- Keeps spray liquid in a drone's tank when the filler cap is shut and the craft tilts or shakes.
- The neck ends in a narrow flat lip, from 90 to 92 mm in diameter.
- Inside the cap, facing the lip, is a flat seat from 86 to 97 mm in diameter, closed off by the cap's 97 mm bore. That bore is 1.45 mm deep here; then the thread's relief opens to 101.1 mm, 4.15 mm long, and below it the thread's crests stand at 97 mm again.
- The cap turns as it closes, so the seal rubs on the lip. A gloved hand gives about 3.5 N m.
- The seal must stay in the cap when that comes off, dozens of times a day.
- Diluted pesticides and fertiliser, rinsing water; the liquid's own head only.
- One per craft, 3,000 a year.

A hand's torque is all there is to press this joint, so the seal has to be soft. I take silicone of 30 Shore A, 2 mm thick. The lip is only 1 mm wide and should sink in by about 0.4 mm, a fifth; this is to be tested with gloves on.

The ring's outside is 97.6 mm in the 97 mm bore, and it can be pulled out and rinsed. A plain ring would have that slight press alone, which is too weak to be trusted to keep it in the cap. Silicone of about 1.1 MPa, squeezed by 0.6% over a section of 10.6 mm², pushes on the bore with 2π × 1.1 × 0.006 × 10.6 = 0.44 N in all, so friction holds about 0.2 N; a wet lip can pull harder. The tolerances of a die-cut ring and a moulded bore can also use up the 0.6 mm. So a rim, 1.3 mm thick, reaches out to 101 mm in the thread's relief, just below the bore. The thread's 97 mm crests catch it by 2 mm a side, on three lands about 35 mm long, and it still comes out by hand. A ring that works loose drops 2.7 mm at most, and the lip lifts it back to the seat as the cap closes; the bevel on its top edge leads it into the bore. The underside slopes down to the rim outside 96 mm, the neck's width below its lip, so that the two stay clear. The hole is 87 mm, so the ring lies wholly on the flat seat and overlaps the lip by 1.5 mm inside and 2 mm outside. A cap that sits a little off centre still seals.

The rim makes it a moulded ring, from a simple two-part mould, where a plain one could be die cut from sheet. It fits one way up only, with the bevel toward the seat. The other way up, the rim stops under the bore and holds the ring 2.35 mm off the seat, and the cap can leak; whoever rinses it has to be told.

The model, in OpenSCAD:

```openscad
// Cap seal. 30 Shore A: a hand's 3.5 N m press the neck's narrow lip a fifth into it.

$fn = 360;

SEAL_T = 2;
NECK_R = 48;
CAP_PLAY = 0.5;
CAP_BORE = NECK_R + CAP_PLAY;
SEAL_BORE = 87;
SEAL_D = 2 * (CAP_BORE + 0.3);
SEAL_BEVEL = 0.8;
CAP_DEPTH = 2;
// lies in the thread's relief, where the crests below catch it
RIM_D = 2 * (CAP_BORE + CAP_DEPTH);
RIM_TOP = -1.6;
RIM_BOTTOM = -2.9;

module seal() {
    rotate_extrude()
        polygon([
            [SEAL_BORE / 2, -SEAL_T],
            [SEAL_D / 2 - SEAL_BEVEL, -SEAL_T],
            [SEAL_D / 2, RIM_BOTTOM],
            [RIM_D / 2, RIM_BOTTOM],
            [RIM_D / 2, RIM_TOP],
            [SEAL_D / 2, RIM_TOP],
            [SEAL_D / 2, -SEAL_BEVEL],
            [SEAL_D / 2 - SEAL_BEVEL, 0],
            [SEAL_BORE / 2, 0]
        ]);
}

seal();
```
